This is the roof of a heated benchtop shaker. Flasks are handled around it, and mains wiring lies beneath its rear part. Datum: x from the middle, y from the cabinet's front, z from the bench.

- It rests at z = 649 mm on a front ledge (y = 0 to 50 mm), on the side panels (outer faces x = ±534 mm) and on a rear ledge (y = 641 to 671 mm).
- The rear ledge takes four 4.2 mm tapping screws at x = ±140 and ±420 mm, y = 657 mm.
- The rear cover's outer face is at y = 700 mm, its top at z = 648 mm.
- Front corner posts rise to z = 650 mm, with inner faces at x = ±534 mm, back to y = 92 mm.
- Three stiffeners, 30 mm wide, will be bonded beneath it at x = -270, 0 and 270 mm.
- Spills must not reach the mains wiring.
- Make 800 a year.

Spills decide the shape. A flat lid would let liquid into the joint above the mains wiring, so the sheet is folded down 10 mm at the sides and rear. These skirts lap 9 mm over the side panels and 8 mm over the rear cover, and liquid drips off outside. The side skirts are 1,069 mm apart inside. At 1,068 mm, just the width over the side panels, they would be too tight, as paint on the four faces takes up about 0.3 mm; so each stands 0.5 mm further out.

It is 1 mm DC01, laser cut, bent, welded at the two rear corners and powder coated. Such thin sheet is enough because the stiffeners leave only 240 mm of it free between them.

The side skirts start at y = 93 mm, just behind the corner posts. Ahead of that the sheet is 1,066 mm wide and drops between the posts with 1 mm to spare on each side, its top level with theirs. Spills can enter there, but far from the mains. At the rear corners the skirts meet. If they stopped short of each other, they would fold more freely, but leave an opening about 3 mm square at each corner, above the edge of the rear cover, where a spill can run in to the mains wiring. Both seams are welded shut, with the small relief where the bends cross, and ground flush before coating.

Four 4.8 mm holes lie over the rear ledge. The mains wiring is below them and bare screw heads do not keep liquid out, so each screw is bedded in neutral-cure silicone sealant, under its head and round its thread. A screw that is taken out needs fresh sealant. The front is bonded to its ledge and has no holes.

CAD program (build123d, mm):

```python
"""Top cover. It lies on the front ledge, the side panels and the rear ledge, and sheds spills over its skirts."""

from build123d import *

def both(*places):
    """Each place and its mirror image across x = 0, the left one first."""
    return [(side * x, *rest) for x, *rest in places for side in (-1, 1)]


TAPPING_CLEAR = 4.8
HALF, DEPTH, TOP, SKIN = 535, 700, 650, 1
MID_Y = DEPTH / 2
FLANGE_X = HALF - 2 * SKIN
FRONT_T = 2
ROOF = TOP - SKIN
SKIRT = 10
PAINT_GAP = 0.5  # between each side skirt and its panel, before coating
POST_SIDE = 92
TOP_SCREWS = both((140, 657), (420, 657))  # bedded in sealant, above the mains wiring
X, Y, Z = Vector(1, 0, 0), Vector(0, 1, 0), Vector(0, 0, 1)
CUT = Mode.SUBTRACT


def raise_sketch(sketch, axis, span, mode):
    plane = Plane.YZ if axis == X else Plane.XZ if axis == Y else Plane.XY
    extrude(Pos(axis * span[0]) * (plane * sketch), span[1] - span[0], dir=axis, mode=mode)


def pads(axis, places, size, span, radius=0, mode=Mode.ADD):
    with BuildSketch() as drawn, Locations(*places):
        RectangleRounded(*size, radius) if radius else Rectangle(*size)
    raise_sketch(drawn.sketch, axis, span, mode)


def rounds(axis, places, d, span, mode=Mode.ADD):
    with BuildSketch() as drawn, Locations(*places):
        Circle(d / 2)
    raise_sketch(drawn.sketch, axis, span, mode)


def holes(axis, places, d, span):
    rounds(axis, places, d, span, CUT)


def block(x, y, z, mode=Mode.ADD):
    pads(Z, [(sum(x) / 2, sum(y) / 2)], (abs(x[1] - x[0]), abs(y[1] - y[0])), z, mode=mode)


def hood(inset):
    """The solid within the skirts' outer faces, or further in by the inset; its upper edges are round like the bends."""
    with BuildPart() as solid:
        x, y, z = HALF + PAINT_GAP - inset, DEPTH + SKIN - inset, TOP - inset
        block((-x, x), (POST_SIDE + 1, y), (TOP - SKIRT, z))
        fillet(solid.edges().group_by(Axis.Z)[-1].sort_by(Axis.Y)[1:], 2 * SKIN - inset)  # all but the front edge
    return solid.part


with BuildPart() as p:
    # The skirts meet at the rear corners, where they are welded shut and ground flush
    add(hood(0))
    add(hood(SKIN), mode=CUT)
    block((-FLANGE_X, FLANGE_X), (FRONT_T, MID_Y), (ROOF, TOP))
    holes(Z, TOP_SCREWS, TAPPING_CLEAR, (ROOF, TOP))

result = p.part
```
